Three columns rise from the robot's deck. This piece ties their tops together and carries a camera that looks up into a mirror.

Distances are from the robot's axis. The columns stand at 120 degree steps, with flat tops level. Each has an M5 thread 92 out and 9 to the right, seen from the axis. Mirror posts pass outside them, from 124 out.

The camera's bracket stands on top, with two M4 screws from above, 36 out toward one column and 12 to each side of that line; there should be no loose nuts to hold. The camera's cable runs down the axis in a grommet for a 16 mm hole. Camera and bracket weigh about 0.2 kg.

The mirror must see the floor close to the robot, so between the columns keep the edge within 72 of the axis. Six a year.

The load is a small camera; the real job is to keep three column heads in place without blocking the view. A flat 3 mm plate of 6061 does that, laser cut in one pass, with no bends.

Its shape is a triangle with cut corners. The corners reach 122 mm, 2 mm short of the mirror posts. The sides lie 70 mm from the axis, inside the line of sight.

One 5.5 mm hole at each corner takes the column's M5 screw. In its plane the plate is far stiffer than the columns, so three screws hold them at their spacing.

The camera's two holes are 5.4 mm, for M4 press nuts that stay in the plate, so its screws go in from above with one hand. The 16 mm hole in the middle takes the grommet. All outer corners are rounded 2 mm, and the plate is tumbled and left bare.

The part in build123d (millimetres):

```python
"""Platform."""

import math
from build123d import *

CORNERS = {"left": 60, "rear": 180, "right": 300}
CLEAR = {3: 3.4, 4: 4.5, 5: 5.5, 8: 9, 12: 13}
CLINCH_HOLE = {4: 5.4, 5: 6.4}
GROMMET_HOLE = 16
COLUMN_W = 20
COLUMN_AT = 102
COLUMN_OFF = -9
COLUMN_CORES = [(COLUMN_AT + s * COLUMN_W / 2, COLUMN_OFF) for s in (-1, 1)]
PLATFORM_T = 3
PLATFORM_CORNER = 122
PLATFORM_SIDE = 70
CAMERA_FOOT_SCREWS = [(36, s * 12) for s in (-1, 1)]


def turned(point, angle):
    c, s = math.cos(math.radians(angle)), math.sin(math.radians(angle))
    return point[0] * c - point[1] * s, point[0] * s + point[1] * c


def at_corners(points):
    return [turned(p, a) for a in CORNERS.values() for p in points]


def hexagon(corner, side):
    """The points of a triangle with cut corners, from the distances of its faces."""
    half = (side - corner / 2) / math.sin(math.radians(60))
    return at_corners([(corner, -half), (corner, half)])


def sketch_holes(points, d):
    with Locations(*points):
        Circle(d / 2, mode=Mode.SUBTRACT)


with BuildPart() as plate:
    with BuildSketch():
        Polygon(*hexagon(PLATFORM_CORNER, PLATFORM_SIDE), align=None)
        fillet(vertices(), 2)
        sketch_holes([(0, 0)], GROMMET_HOLE)
        sketch_holes(at_corners(COLUMN_CORES[:1]), CLEAR[5])
        sketch_holes([turned(p, CORNERS["left"]) for p in CAMERA_FOOT_SCREWS], CLINCH_HOLE[4])
    extrude(amount=PLATFORM_T)

result = plate.part
```
